- Leads 40 A from a wire terminal down to a switching contact at the bottom of a plastic chamber.
- Datum: switch axis at the panel; y towards the terminal, z outwards.
- Chamber floor at z 9.5. A 6 mm silver-nickel tip is welded on at y 8.5 and is struck with 7 N.
- Chamber end wall at y 18.3, with a notch 6.7 mm wide whose floor is at z 21; the floor's edge towards the chamber is rounded to 1.6 mm, to clear the strip's bend. Ribs on the chamber's sides, 7 mm apart, end at y 16 and leave a slot 13 mm wide in front of the wall.
- Terminal: a steel cage, 7.2 mm wide inside and 7.5 mm long, centred at y 24. It squeezes the wire against the underside; an M4 screw at 1.8 N m stands on top.
- Insertion is straight from the front.
- 120,000 a year, six to a switch.

The two ends lie 11.5 mm apart in height, so the contact is a copper strip bent twice into a step. It is stamped and silvered.

A section of 6 x 1.9 mm carries 40 A at 3.5 A/mm² and passes through both the 6.7 mm notch and the 7.2 mm cage. The lower leg starts at y 5.3, just inside the tip. The upper leg ends at y 27.75, level with the cage's end, so the whole cage has strip above the wire.

On the riser, wings widen the strip to 10 mm over a height of 4.4 mm. They slide down between the chamber's ribs and its end wall and hold the contact lengthwise without a screw; the notch locates it sideways.

The inside bend radius is 1.6 mm, 0.84 of the thickness. The blank is notched from strip as wide as the wings.

CAD program (CadQuery, mm):

```python
"""Fixed contact."""

import cadquery as cq

WALL = 2
RAIL_Z = 7.5
FLOOR_Z = RAIL_Z + WALL
TERMINAL_Y, STRIP_Z, STRIP_W = 24, 21, 6
CAGE_L = 7.5
CONTACT_T, CONTACT_R, RISER_Y, WING_W, WING_L = 1.9, 1.6, 17, 10, 4.4
TIP_D = 6
TIP_Y = 8.5

tip_end = TIP_Y - TIP_D / 2 - 0.2
terminal_end = TERMINAL_Y + CAGE_L / 2
riser_back = RISER_Y - CONTACT_T / 2
riser_front = RISER_Y + CONTACT_T / 2
outer_r = CONTACT_R + CONTACT_T

# Bent strip, drawn from the side
strip = (
    cq.Workplane("YZ")
    .moveTo(tip_end, FLOOR_Z)
    .lineTo(riser_front - outer_r, FLOOR_Z)
    .tangentArcPoint((outer_r, outer_r))
    .lineTo(riser_front, STRIP_Z - CONTACT_R)
    .tangentArcPoint((CONTACT_R, CONTACT_R))
    .lineTo(terminal_end, STRIP_Z)
    .lineTo(terminal_end, STRIP_Z + CONTACT_T)
    .lineTo(riser_back + outer_r, STRIP_Z + CONTACT_T)
    .tangentArcPoint((-outer_r, -outer_r))
    .lineTo(riser_back, FLOOR_Z + CONTACT_T + CONTACT_R)
    .tangentArcPoint((-CONTACT_R, -CONTACT_R))
    .lineTo(tip_end, FLOOR_Z + CONTACT_T)
    .close()
    .extrude(STRIP_W / 2, both=True)
)

# Wings on the riser
wings = cq.Workplane("XY").box(WING_W, CONTACT_T, WING_L).translate(
    (0, RISER_Y, (FLOOR_Z + STRIP_Z + CONTACT_T) / 2)
)

result = strip.union(wings)
```
